This part joins four wires and two jumper prongs in a terminal block, carrying 32 A steadily and 480 A for one second. Take the middle of its underside as datum. It is pressed sideways into a polyamide slot 69.5 mm long, 5.4 mm deep and 1.06 mm high, closing to 0.97 mm at its back, and must hold there by itself. The slot is open below at the springs and prongs, and its roof has two reliefs 1 mm high, from 2.5 to 5.7 mm left of the datum and from 7.9 to 11.6 mm right. Clamp springs are centred 11.6 and 24.8 mm to each side, 6.35 mm up. Each spreads two legs, up to 3 mm wide, against this part: one 0.5 mm outward of its centre and 2.1 mm down, the other 7.3 mm outward and 0.4 mm down. The first also stands on this part's top with two ears, 5 mm wide overall. Wires up to 3.2 mm thick come down beside the outer leg, leaning 15°, and may be pulled with 80 N. Prongs of 0.8 x 2 mm, the 2 mm side across the bar, enter 2.45 mm each side of a line 3.55 mm right of the datum. A spring 2.55 mm wide presses them outward from between. On the same line a housing rib, up to 1 mm thick, reaches to 0.2 mm below the underside and places this part lengthwise. We need 500,000 a year.

Soft ETP copper carries the current and can be drawn, so everything comes from one strip; the bar is 69 x 5.2 x 1 mm and is tinned afterwards. Four collars, drawn 2.45 mm down, give both spring legs metal to bear on. Their openings are 3.3 mm wide, and the outer wall slopes 16° so that the wire slides along it to the lip.

Two smaller collars, 1.1 mm deep, take the prongs, and the 1.1 mm between them takes the rib. Beside their 2.7 mm openings the flat strip alone would leave under 2.5 mm²; the 0.85 mm collar walls bring it to about 4.2 mm². Steps 0.4 mm deep in the outer corners hold the spring off the wall, and the 2.1 mm gap between them lets the prong through.

The opening mouths are rounded by 0.7 mm, as drawing needs. Coined teeth, 0.15 mm high on both faces, make the bar 1.3 mm thick at four places, so it bites into the slot. Their ramps face the way it goes in. The two lugs on top, 0.4 mm high, go into the roof's reliefs with 0.6 mm to spare above.

The model, in build123d:

```python
"""Current bar. The origin is the middle of the underside."""

from math import radians, tan
from build123d import *

LENGTH = 78.7
END = LENGTH / 2
PLAY = 0.1
RAIL_X = END - 35.8
BAR_L = 69
BAR_T = 1
BAR_W, COLLAR_W, COLLAR_WALL, MOUTH_R, ROOT_R = 5.2, 5, 0.85, 0.7, 0.3
COLLAR_X, COLLAR_LIP, COLLAR_DEEP, COLLAR_SLOPE, COLLAR_R = -0.35, 7.4, 2.45, 20, 1.1
CONTACT_X, CONTACT_SLOPE = 6.7, 16  # the contact wall runs smoothly with the wire down to its lip
JUMPER_COLLAR = (0.55, 3.7)
JUMPER_COLLAR_DEEP = 1.1
JUMPER_COLLAR_W = 4.4  # leaves over 4 mm2 of copper beside the openings
RESTS_L, RESTS_GAP = 0.4, 2.1  # two steps in the outer corners of each jumper opening: the spring rests on them, and the prong goes between
LUGS_X, LUG_L, LUG_W, LUG_H = (-4, 9.35), 2.1, 2.6, 0.4
TEETH_X, TOOTH_W, TOOTH_L, TOOTH_H = (21, 33.9), 0.8, 1.2, 0.15  # coined barbs, together 0.3 tight between the slot's roof and ledge
INNER = 11.6
OUTER = 24.8


def outline(corners):
    """A face through corners (x, y) or (x, y, radius)."""
    with BuildSketch() as sketch:
        with BuildLine():
            FilletPolyline([c[:2] for c in corners], radius=[c[2] if len(c) > 2 else 0 for c in corners], close=True)
        make_face()
    return sketch.sketch


def both_sides(feature, *places):
    """A clamp's feature at each place, right and left."""
    right = [Pos(x, 0, 0) * feature for x in places]
    return right + [f.mirror(Plane.YZ) for f in right]


def plug(left, right, lean, deep, past, width, radius):
    """A collar's outside or opening as a solid, from the bar's top to its lip and so far past."""
    slope = tan(radians(lean))
    with BuildPart() as form:
        with BuildSketch(Plane.XZ):
            Polygon((left, -deep - past), (right - past * slope, -deep - past), (right + (deep + BAR_T) * slope, BAR_T), (left, BAR_T), align=None)
        extrude(amount=width / 2, both=True)
        fillet(form.edges().filter_by(Plane.XY, reverse=True), radius)
    return form.part


def six_places(clamp, jumper):
    return both_sides(clamp, INNER, OUTER) + [Pos(RAIL_X, 0, 0) * p for p in both_sides(jumper, 0)]


def collars(past=0):
    return six_places(plug(COLLAR_X, COLLAR_LIP, COLLAR_SLOPE, COLLAR_DEEP, past, COLLAR_W, COLLAR_R),
                      plug(*JUMPER_COLLAR, 0, JUMPER_COLLAR_DEEP, past, JUMPER_COLLAR_W, COLLAR_R))


def openings(past=0):
    wall, (left, right) = COLLAR_WALL, JUMPER_COLLAR
    return six_places(plug(COLLAR_X + wall, CONTACT_X, CONTACT_SLOPE, COLLAR_DEEP, past, COLLAR_W - 2 * wall, COLLAR_R - wall),
                      plug(left + wall, right - wall, 0, JUMPER_COLLAR_DEEP, past, JUMPER_COLLAR_W - 2 * wall, COLLAR_R - wall))


def bar_teeth():
    """Teeth on both faces, their ramps toward the housing's back."""
    with BuildPart() as pair:
        with BuildSketch(Plane.YZ):
            Polygon((0, BAR_T), (TOOTH_L, BAR_T), (0, BAR_T + TOOTH_H), align=None)
        extrude(amount=TOOTH_W / 2, both=True)
        mirror(about=Plane.XY.offset(BAR_T / 2))
    return both_sides(pair.part, *TEETH_X)


def spring_rests():
    """The steps in the jumper openings, longer than any collar."""
    with BuildPart() as pair:
        with Locations((JUMPER_COLLAR[1] - COLLAR_WALL - RESTS_L, RESTS_GAP / 2, 0)):
            Box(RESTS_L + MOUTH_R + PLAY, COLLAR_WALL + 2 * PLAY, 3 * COLLAR_DEEP, align=(Align.MIN, Align.MIN, Align.CENTER))
        mirror(about=Plane.XZ)
    return [Pos(RAIL_X, 0, 0) * p for p in both_sides(pair.part, 0)]


def drawn_strip(length, width, outsides, insides):
    """The copper strip with its collars, lugs and teeth, before the bar is cut out of it."""
    with BuildPart() as drawn:
        Box(length, width, BAR_T, align=(Align.CENTER, Align.CENTER, Align.MIN))
        add(outsides)
        add(insides, mode=Mode.SUBTRACT)
        for z, radius in ((0, ROOT_R), (BAR_T, MOUTH_R)):
            face = drawn.faces().filter_by(Plane.XY).filter_by_position(Axis.Z, z - PLAY, z + PLAY)[0]
            fillet([e for rim in face.inner_wires() for e in rim.edges()], radius)
        add([rests & jumper_collar for rests, jumper_collar in zip(spring_rests(), outsides[-2:])])
        with BuildSketch(Plane.XY.offset(BAR_T)), Locations([(x, 0) for x in LUGS_X]):
            RectangleRounded(LUG_L, LUG_W, ROOT_R)
        extrude(amount=LUG_H)
        add(bar_teeth())
    return drawn.part


with BuildPart() as bar:
    add(drawn_strip(BAR_L, 2 * BAR_W, collars(), openings()))
    Box(BAR_L, BAR_W, 3 * COLLAR_DEEP, mode=Mode.INTERSECT)
    with BuildSketch(Plane.XZ):  # the collars' long sides end a little higher than their ends
        add(both_sides(outline([(0.2, -2.55), (6.8, -2.55), (5.8, -2.1, 2), (1.2, -2.1, 2)]), INNER, OUTER))
    extrude(amount=BAR_W, both=True, mode=Mode.SUBTRACT)

result = bar.part
```
